A robot's fuse and contactor sit in a small box with clear acrylic sides. Each side needs a dark trim on its outer face, to cover the joints and leave a view inside. Two a year.

Datum: the side panel's lower rear corner.
- Panel: 78 mm long, 92 high. A 4 mm top panel lies on it, level with its outer face.
- A 10 mm post, cemented to the box's back, stands inside from 4 to 14 mm along.
- A metal foot covers the panel's outside from 29 to 53 mm along, up to 25 mm high.
- Above the foot, fuse and contactor must stay visible from 20 to 60 mm along, up to 50 mm high.
- The side panel is removable, and the trim comes off with it.
- No load beyond handling.

The trim only covers, so it can be thin: 3 mm black acrylic, laser-cut in one piece. Being the same plastic as the panel, it can be glued flat to it and expands with it in the sun. No screws are needed.

It is an angled strip rather than a closed frame. The upright limb is 18 mm wide and hides the post with its cement. The upper limb rises to 96 mm, so it laps the edge of the top panel and covers the seam. It is glued to the side panel only, and the two still come away together.

The upper limb is 16 mm deep at the rear and 28 mm deep from 46 mm along. Its lowest edge is at 68 mm, well above the view that is asked for. The lower front stays open for the metal foot.

The part in CadQuery (millimetres):

```python
"""Power box frame. X runs forward along the panel and Y up; the panel's lower rear corner is at X = -353, Y = 0."""

import cadquery as cq

SHEET = 3
GLAZING = 4
HOOD_HEIGHT = 92
POWER_BOX = (-353, -275)

(rear, front), top = POWER_BOX, HOOD_HEIGHT + GLAZING
frame = (
    cq.Workplane("XY")
    .polyline([
        (rear, 0),
        (rear + 18, 0),
        (rear + 18, top - 16),
        (rear + 46, top - 16),
        (rear + 46, top - 28),
        (front, top - 28),
        (front, top),
        (rear, top),
    ])
    .close()
    .extrude(SHEET)
)

result = frame
```
